People should notice a cleaning robot's front corner before they walk into it. A small LED shines there through an 8 mm hole in a dark window band; this part is the lens over it.
- The band lies in a slot 22 mm high and 11 mm deep. In plan the body's skin follows |x/213|^5 + |y/284|^5 = 1 (mm, from the curve's centre), and the band's face runs 11 mm inside it, nearly upright.
- The LED is 8 mm across, at x 167 and y 250, 13 mm above the slot's lower edge.
- Keep between x 140 and x 195, so that a scanner in the middle can see out.
- Nothing may stand proud of the body.
- Exposed to knocks from shoes and to wet cloths.
- 1,000 a year.

A lens at shoe height wants a clear plastic that does not crack, so it is polycarbonate. It must follow a curve that tightens round the corner, and injection moulding gives that shape directly.

I make it a shell of even thickness, 2.9 mm, whose back copies the band's face with 0.1 mm left for adhesive. An even wall cools without sink marks. Its front then lies about 8 mm inside the body's skin, where a passing chair leg does not reach it.

Seen square to the corner, the outline is a slanted strip, about 48 mm long and 17 mm high, which fits the 22 mm slot. It spans about x 151 to 187 and covers the whole LED. Its corners are rounded by 1.5 to 7 mm. There are no screws or clips, because the part weighs a few grams and glue holds it.

CAD program (build123d, mm):

```python
"""Left lamp. A lens on the slot's corner.

The front is -y. The centre of the skin's curve lies at x = 0, y = 20, and the slot's lower edge at z = 106.
"""

import functools
import math
from bisect import bisect
from build123d import *

Y = Vector(0, 1, 0)
Z = Vector(0, 0, 1)
CUT, KEEP = Mode.SUBTRACT, Mode.INTERSECT
HULL = [(30, 214, -266, 262, 5, 4.6), (128, 213, -264, 262, 5, 4.6), (250, 211, -258, 260, 5, 4.6), (350, 209, -250, 257, 5, 4.6),
        (420, 207, -241, 253, 4.8, 4.5), (455, 205, -232, 249, 4.4, 4.3), (475, 199.5, -225, 243, 4.1, 4), (490, 190, -217, 234, 3.9, 3.8),
        (512, 180, -205, 222, 3.5, 3.6), (541, 173, -191, 210, 3, 3.4), (580, 166, -176, 198, 3, 3.3)]
WAIST_Y = 20
SLOT_TOP = 128
SLOT_DEPTH = 11
LAMP_RUN, LAMP_Z, LAMP_TURN = (-66, -13), (110, 127), 45  # along the corner
CHASSIS_Z = 98


def frontal(y):
    """Sketch plane in x and z that looks to the front."""
    return Plane.XZ.offset(-y)


def outline(corners, inset=0):
    """Sketch of a polygon of (u, v) or (u, v, corner radius); inset moves all edges inward, or each by its own amount."""
    spots, n = [Vector(c[0], c[1]) for c in corners], len(corners)
    hand = math.copysign(1, sum(spots[k - 1].cross(spots[k]).Z for k in range(n)))
    insets = inset if isinstance(inset, list) else [inset] * n
    ways = [(spots[(k + 1) % n] - spots[k]).normalized() for k in range(n)]
    turns = []
    for k, corner in enumerate(corners):
        a, b, da, db = ways[k - 1], ways[k], insets[k - 1] * hand, insets[k] * hand
        sine = a.cross(b).Z
        tip = spots[k] + ((b * da - a * db) / sine if abs(sine) > 1e-9 else Z.cross(a) * da)
        if len(corner) < 3 or not corner[2]:
            turns.append([tip])
            continue
        radius, half = max(corner[2] - math.copysign(1, sine) * (da + db) / 2, 0.5), math.atan2(abs(sine), a.dot(b)) / 2
        run = radius * math.tan(half)
        turns.append([tip - a * run, tip + (b - a).normalized() * radius * (1 / math.cos(half) - 1), tip + b * run])
    edges = []
    for before, turn in zip(turns[-1:] + turns, turns):
        if (turn[0] - before[-1]).length > 1e-6:
            edges.append(Edge.make_line(before[-1], turn[0]))
        if len(turn) == 3:
            edges.append(Edge.make_three_point_arc(*turn))
    face = Face(Wire(edges))
    return face if face.normal_at().Z > 0 else -face


@functools.cache
def hull_row(z):
    """The hull's sizes at a height, on a curve through the rows that never overshoots them."""
    rates = [[(v - u) / (b[0] - a[0]) for u, v in zip(a, b)] for a, b in zip(HULL, HULL[1:])]
    slopes = [rates[0], *([2 * p * q / (p + q) if p * q > 0 else 0 for p, q in zip(a, b)] for a, b in zip(rates, rates[1:])), rates[-1]]
    k = min(max(bisect([row[0] for row in HULL], z) - 1, 0), len(HULL) - 2)
    h = HULL[k + 1][0] - HULL[k][0]
    t = (z - HULL[k][0]) / h
    return [(1 + 2 * t) * (1 - t) ** 2 * a + t * (1 - t) ** 2 * h * p + t * t * (3 - 2 * t) * b + t * t * (t - 1) * h * q
            for a, b, p, q in zip(HULL[k], HULL[k + 1], slopes[k], slopes[k + 1])][1:]


def skin(z, turn, inset=0, rows=hull_row):
    """The point of the skin at a height and a bearing, inset square to the surface."""
    def spot(z, turn):
        half, front, rear, full_front, full_rear = rows(z)
        c, s = math.cos(turn), math.sin(turn)
        depth, full = (rear - WAIST_Y, full_rear) if s > 0 else (WAIST_Y - front, full_front)
        r = (abs(c) ** full + abs(s) ** full) ** (-1 / full)
        return Vector(half * r * c, WAIST_Y + depth * r * s, z)
    normal = (spot(z, turn + 1e-4) - spot(z, turn - 1e-4)).cross(spot(z + 1, turn) - spot(z - 1, turn)).normalized()
    return spot(z, turn) - Vector(normal.X, normal.Y) * (inset / (1 - normal.Z ** 2))


def girth(z, inset=0, rows=hull_row, steps=20):
    """The level section at a height."""
    return Wire([Edge.make_spline([skin(z, math.pi * (half + k / steps), inset, rows) for k in range(steps + 1)],
                                  [Y * (-1) ** half, -Y * (-1) ** half], parameters=list(range(steps + 1))) for half in (0, 1)])


TRIM_TOP = SLOT_TOP + 4


def trim_form(inset):
    return Solid.make_loft([girth(CHASSIS_Z, SLOT_DEPTH + inset - 0.3), girth(TRIM_TOP + 3, SLOT_DEPTH + inset + 0.3)], ruled=True)


with BuildPart() as part:
    add(trim_form(-3))
    add(trim_form(-0.1), mode=CUT)
    (u0, u1), (z0, z1) = LAMP_RUN, LAMP_Z
    corners = [(u0, z1, 1.5), (u0 + 21, z0, 6), (u1, z0, 7), (u1 - 4, z1, 2)]
    extrude(Rot(0, 0, LAMP_TURN) * (frontal(-265) * outline(corners)), 30, mode=KEEP)

result = part.part
```
